In the middle of a robot's turntable a cover must let a camera below read the code under a shelf, and spread the light of the LED ring round its lens. It lies in a recess 200.4 mm across and 5 deep, over a 166 mm opening, with four M4 threads on a 182 mm circle, and must not stand above the recess; it also carries a glass window, 30 mm across and 2 thick, over a lens tube, 26 mm outside, that ends 1 mm below the recess's floor. No load rests on it, and 800 are needed a year.

Spreading light while letting the camera see sharply calls for two materials: an opal disc for the light and clear glass in its middle. The disc is routed from 5 mm acrylic sheet, which needs no tool. At just 5 it fills the recess flush, but even extruded sheet may run 5% over, and the disc would then stand 0.25 mm above the recess. So a blank thicker than 5 must first be skimmed on its underside to 5 +0/-0.1.

It is 200 across, which leaves 0.2 mm all round. A through hole of 25 gives the lens its view. Above it a recess of 30.3 by 2 takes the glass, so the window rests on a ledge about 2.5 wide and ends flush with the disc.

Four 4.5 holes match the threads. Each has a counterbore 9 across and 2.4 deep, which hides an M4 button head of 2.2 and leaves 2.6 mm of acrylic under it. The screws land on the recess's ledge, so tightening them doesn't bend the disc.

The model, in FreeCAD:

```python
"""Centre disc. Opal: it spreads the ring light over the code under the shelf."""

from math import cos, pi, radians, sin

import FreeCAD as App
import Part
from FreeCAD import Vector

CENTRE_D, CENTRE_T = 200, 5
CENTRE_SCREW_R = 91
CENTRE_SUNK = (9, 2.4)
WINDOW_D, WINDOW_T, WINDOW_LEDGE, WINDOW_PLAY = 30, 2, 2.5, 0.3
CLEAR = {3: 3.4, 4: 4.5, 5: 5.5, 6: 6.6, 8: 9, 10: 11, 12: 13.5}


def circle_points(radius, count, start=0.0):
    return [(radius * cos(radians(start) + 2 * pi * k / count), radius * sin(radians(start) + 2 * pi * k / count)) for k in range(count)]


def drilled(diameter, depth, x=0, y=0):
    return Part.makeCylinder(diameter / 2, depth, Vector(x, y, CENTRE_T - depth))


def disc(diameter, z0, z1):
    return Part.makeCylinder(diameter / 2, z1 - z0, Vector(0, 0, z0))


centre = disc(CENTRE_D, 0, CENTRE_T)
centre = centre.cut(drilled(WINDOW_D - 2 * WINDOW_LEDGE, CENTRE_T))
centre = centre.cut(drilled(WINDOW_D + WINDOW_PLAY, WINDOW_T))
for x, y in circle_points(CENTRE_SCREW_R, 4):
    centre = centre.cut(drilled(CLEAR[4], CENTRE_T, x, y))
    centre = centre.cut(drilled(*CENTRE_SUNK, x, y))

result = centre.removeSplitter()
Part.show(result)
```
